- Closes a greased gear case and holds the outer end of its countershaft.
- Datum: output shaft's axis on the case's rim; x toward the motor, z into the case, mm.
- Rim outline: R30 round (0, 0) and (30.8, 0), R22.5 round (61.6, 0), a flat at y -30 from x -27 to 80, and an ear of R3.6 round (-28.7, 10.4).
- M3 threads in the rim: (-28.7, 10.4), (15.4, ±26.3), (75.6, -24).
- 3 mm dowels in the rim: (-22.5, -24.5), (55.6, -24.5).
- Countershaft at (30.8, 0): bearing 5 x 13 x 4, inner ring 7.6 outside, which slides on its journal. The shaft needs 0.2 endwise play.
- Radial load there: 140 N at most.
- No grease may get out. 500 a year.

The bearing's seat has to sit true to the dowels, or the gear centres wander. I mill both in one clamping from 6061; a stamped lid would need a separate bearing carrier.

140 N on a 13 by 4 mm seat is only 2.7 MPa, so the plate can be 2 mm thick. Only the bearing needs depth. It gets an 18 mm boss, 5.8 deep from the rim, with 2.5 mm of wall round the seat. The outer ring is pressed in, at 12.993 mm, because the inner one slides. The seat is 4.2 deep for a 4 mm bearing, which gives the play. Behind it a 10 mm relief, 0.5 deep, keeps the inner ring from rubbing. The last 1.1 mm stays closed, so there is no shaft hole to seal.

Dowel holes are 3.03 and screw holes 3.4, so the dowels alone set the position. The rim has no gasket. Dry, the lid couldn't be trusted to keep the grease in: round the motor's end about 100 mm of rim has no screw, too much for a 2 mm plate. So the rim gets a thin, unbroken bead of flange sealant before the lid is screwed down. It runs inside the screw and dowel holes, as these go through the lid, and is cleaned off and laid anew whenever the lid has been off. The joint's tightness is still to be tested.

CAD program (CadQuery, mm):

```python
"""Gear lid. The case's rim lies at z = -48 here, with the case above it and the lid below."""

import math
import cadquery as cq

CLEAR = {3: 3.4, 4: 4.5}
MODULE = 0.7
PINION_TEETH = 14
WHEEL_TEETH = 74
CENTRES = MODULE * (PINION_TEETH + WHEEL_TEETH) / 2
COUNTER_X, MOTOR_X = CENTRES, 2 * CENTRES
COUNTER_BEARING = (5, 13, 4, 7.6)  # 695
BEARING_FIT = 0.007
FRAME_RIM = -48
FRAME_R, FRAME_MOTOR_R, FRAME_FOOT = 30, 22.5, (-27, 80)
LID_SEAT = COUNTER_BEARING[1] - BEARING_FIT
SEAT_RELIEF = (3, 0.5)  # behind a bearing: smaller across, deeper
GEAR_LID_T, GEAR_LID_BOSS = 2, (18, 5.8)
EAR_CIRCLE, EAR_R = 30.5, 3.6
EARS = [(EAR_CIRCLE * math.cos(math.radians(a)), EAR_CIRCLE * math.sin(math.radians(a))) for a in (160, 50, -32)]
LID_SCREWS = [EARS[0], (CENTRES / 2, 26.3), (CENTRES / 2, -26.3), (MOTOR_X + 14, -24)]
DOWELS = [(-22.5, -24.5), (MOTOR_X - 6, -24.5)]
DOWEL_SLIP = 3.03
COUNTER_PLAY = 0.2  # endwise


def on_circle(x, radius, degrees):
    """A point on a circle about (x, 0)."""
    a = math.radians(degrees)
    return (x + radius * math.cos(a), radius * math.sin(a))


def gear_case_outline(plane):
    """Round both wheels and the motor's face, with a flat underside."""
    lean = math.degrees(math.acos((FRAME_R - FRAME_MOTOR_R) / CENTRES))
    left, right = FRAME_FOOT
    left_y = -math.sqrt(FRAME_R**2 - left**2)
    right_y = -math.sqrt(FRAME_MOTOR_R**2 - (right - MOTOR_X) ** 2)
    # the ear stands across the wheel's circle, half its width to each side
    ear = math.degrees(math.atan2(EARS[0][1], EARS[0][0]))
    half = math.degrees(math.acos((FRAME_R**2 + EAR_CIRCLE**2 - EAR_R**2) / (2 * FRAME_R * EAR_CIRCLE)))
    return (
        plane.moveTo(left, -FRAME_R)
        .lineTo(right, -FRAME_R)
        .lineTo(right, right_y)
        .threePointArc((MOTOR_X + FRAME_MOTOR_R, 0), on_circle(MOTOR_X, FRAME_MOTOR_R, lean))
        .lineTo(*on_circle(COUNTER_X, FRAME_R, lean))
        .threePointArc(on_circle(COUNTER_X, FRAME_R, (lean + 90) / 2), (COUNTER_X, FRAME_R))
        .lineTo(0, FRAME_R)
        .threePointArc(on_circle(0, FRAME_R, (90 + ear - half) / 2), on_circle(0, FRAME_R, ear - half))
        .threePointArc(on_circle(0, EAR_CIRCLE + EAR_R, ear), on_circle(0, FRAME_R, ear + half))
        .threePointArc((-FRAME_R, 0), (left, left_y))
        .close()
    )


def blind_seat(d, wide):
    """A bearing's seat down from the rim, with a lead-in, and relieved behind the inner ring."""
    relief, floor = d - SEAT_RELIEF[0], wide + SEAT_RELIEF[1]
    profile = [(0, 0), (d + 0.6, 0), (d, 0.3), (d, wide), (relief, wide), (relief, floor), (0, floor)]
    return (
        cq.Workplane("XZ", origin=(COUNTER_X, 0, FRAME_RIM))
        .polyline([(across / 2, -depth) for across, depth in profile])
        .close()
        .revolve(360, (0, 0, 0), (0, 1, 0))
    )


rim = cq.Workplane("XY", origin=(0, 0, FRAME_RIM))

# bedded on the rim in flange sealant, inside the screw and dowel holes
lid = gear_case_outline(rim).extrude(-GEAR_LID_T)
# the inner corners, beside the ear and above the foot
lid = lid.edges("|Z").filter(lambda e: abs(e.Center().y) < 20).fillet(5.5)
lid = lid.edges("|Z").edges("<Y").fillet(4)

boss = rim.center(COUNTER_X, 0).circle(GEAR_LID_BOSS[0] / 2).extrude(-GEAR_LID_BOSS[1])
lid = lid.union(boss).cut(blind_seat(LID_SEAT, COUNTER_BEARING[2] + COUNTER_PLAY))

for places, d in ((LID_SCREWS, CLEAR[3]), (DOWELS, DOWEL_SLIP)):
    lid = lid.cut(rim.pushPoints(places).circle(d / 2).extrude(-GEAR_LID_T))

result = lid
```
